Please design the seal for the battery hatch in a small survey boat's deck. Sea water washes over it, the air falls to -10 °C, and crews open it in the field.

The seal lies in a groove in the top of the hatch's coaming. Measured about the hatch's middle, the groove's inner edge is 823 x 127 mm with corners of 13.5 mm radius. The groove is 9 mm wide and 4 mm deep. The lid is a 5 mm plastic plate, ribbed underneath, and closes solid onto the coaming. Only four hand knobs hold it, at x = ±429 and y = ±45 mm, with one strap across the middle, so there is little force to squeeze with.

Yearly need: 8.

With knobs 858 mm apart, a firm seal would lift the lid between them. I choose soft closed-cell EPDM sponge, which stays supple in frost and takes up no water.

It is 6 mm thick in a 4 mm groove, so the closed lid squeezes it by a third. The lid stops on the coaming, and nobody can crush the seal by overtightening. The section is 7 x 6 = 42 mm², while the closed groove offers 9 x 4 = 36 mm². Solid rubber couldn't fit in there; sponge can, because its cells compress.

The ring hugs the groove's inner edge, which keeps it in place while the lid is off, and leaves 2 mm free outside for it to spread. It is cut by laser from sheet in one piece, 837 x 141 mm over all. That wastes the middle of the sheet, but there is no joint to leak, and at eight a year no cutting die is needed.

The model, in OpenSCAD:

```openscad
// Long gasket.

$fn = 96;

// The long hatch
LENGTH = 880;
WIDTH = 160;
END = 32;
SIDE = 20;

MOUTH_R = 10;
GROOVE_AT = 8;
GROOVE_W = 9;
GASKET_W = 7;
GASKET_T = 6;

// The opening of a hatch, or a line that runs round it.
module hatch_mouth(grow = 0) {
    offset(r = MOUTH_R + grow)
        square([LENGTH - 2 * END - 2 * MOUTH_R, WIDTH - 2 * SIDE - 2 * MOUTH_R], center = true);
}

linear_extrude(height = GASKET_T)
    difference() {
        hatch_mouth(GROOVE_AT - GROOVE_W / 2 + GASKET_W);
        hatch_mouth(GROOVE_AT - GROOVE_W / 2);
    }
```
